A chain wheel inside a lifting column needs an axle that stands out from one side of an aluminium carrier.

Requirements, measured from the carrier's face:
- The wheel has a plain bore of 16 mm and a hub 23 mm long and 24 mm across. It must turn freely and stay on.
- The carrier's wall is 12.9 mm thick, with an M10 thread right through. A 28 mm nut sits close behind it, so nothing may come out at the back.
- From 23 to 39 mm out, two square rods pass on either side, 25 mm apart.
- The chain pulls at the hub's middle, with 11 kN at most from both strands if the column stalls while it is being drawn shut.
- It is tightened before the rods go in. 150 a year.

With the load 11.6 mm from the wall, the root sees 11 × 11.6 = 128 N m, or about 320 MPa in a 16 mm pin. That calls for heat-treated 42CrMo4, turned from bar and blackened.

An M10 thread could not take this bending, even with the 16 mm shoulder drawn against the carrier. The shoulder would bear on a ring of aluminium from 10 to 15 mm across, which yields at about 275 MPa and so carries only 54 of the 128 N m. The rest would bend a 7.7 mm relief behind the thread with about 1650 MPa.

So the journal itself runs into the wall, and the thread behind it is M16 x 1. The carrier's designer is asked to change the M10 hole to suit: tapped M16 x 1 right through, then bored to 16 mm H7 for the first 3 mm, with a 90 degree cone as the step down to the thread. The axle doesn't fit the M10 hole, so none is made until the carrier is changed.
- The bore takes the 11 kN with 11,000 / (16 × 3) = 229 MPa.
- The thread takes the moment about the bore's middle, 11 × 13.1 = 144 N m. Over 5.9 mm of full thread, that presses the flanks with about 244 MPa at the top and bottom.
- The same moment makes about 490 MPa in the 14.4 mm relief, where the steel yields at about 750 MPa.

The aluminium has only an eighth in hand on the thread, so a stall has to be tested. The journal's chamfer lands on the step and stops the axle. It is tightened with 10 N m, and thread locker holds it. The relief lets the thread run out before the journal.

The axle reaches 12.4 mm into the wall and stops 0.5 mm short of its back. Outside the wall the journal is 23.2 mm long, which leaves the hub 0.2 mm of end play. The 22 mm head retains the wheel and passes between the rods with 1.5 mm on each side. Its outer 6 mm has flats for a 19 mm spanner.

The model, in build123d:

```python
"""Idler axle."""

from build123d import *

SIDES = (-1, 1)
EDGE = 0.5  # lead-in chamfer of turned pieces
HUB_L = 23
HUB_BORE = 16
AXLE_HEAD_D = 22
AXLE_HEAD = 3
IDLER_THREAD, IDLER_THREAD_L, IDLER_RELIEF_D, IDLER_RELIEF, IDLER_HEAD, IDLER_FLATS = 16, 8.9, 14.4, 1.5, 9, 19  # M16 x 1
IDLER_SEAT = 3.5  # how far the journal runs into the carrier's wall; its chamfer lands on a step there


def block(x, y, z, mode=Mode.ADD):
    """A box between three pairs of limits."""
    with Locations((sum(x) / 2, sum(y) / 2, sum(z) / 2)):
        Box(abs(x[1] - x[0]), abs(y[1] - y[0]), abs(z[1] - z[0]), mode=mode)


def steps(*rows, start=0, edge=EDGE, tip=0):
    """The half outline (r, z) of a stepped shaft from rows of (diameter, length), each outer corner chamfered; tip: a longer chamfer at a thread's start."""
    points, z = [], start
    for k, (d, length) in enumerate(rows):
        rises, falls = k == 0 or rows[k - 1][0] < d - 2 * edge, k == len(rows) - 1 or rows[k + 1][0] < d - 2 * edge
        lead_in = tip if tip and k == 0 else edge
        points += [(d / 2 - lead_in, z), (d / 2, z + lead_in)] if rises else [(d / 2, z)]
        z += length
        points += [(d / 2, z - edge), (d / 2 - edge, z)] if falls else [(d / 2, z)]
    return points


def half_section(outside, inside=None):
    with BuildSketch(Plane.XZ) as section:
        with BuildLine():
            Polyline(*outside, *(inside or [(0, outside[0][1]), (0, outside[-1][1])])[::-1], close=True)
        make_face()
    return section.sketch


def spanner_flats(across, z0, z1):
    for s in SIDES:
        block((-across, across), (s * across / 2, s * across), (z0, z1), Mode.SUBTRACT)


IDLER_AXLE = steps((IDLER_THREAD, IDLER_THREAD_L - IDLER_RELIEF), (IDLER_RELIEF_D, IDLER_RELIEF), (HUB_BORE - 0.03, IDLER_SEAT + HUB_L + 0.2), (AXLE_HEAD_D, IDLER_HEAD), start=-IDLER_SEAT - IDLER_THREAD_L, tip=1)

with BuildPart() as axle:
    revolve(half_section(IDLER_AXLE), Axis.Z)
    spanner_flats(IDLER_FLATS, HUB_L + 0.2 + AXLE_HEAD, IDLER_AXLE[-1][1])

result = axle.part
```
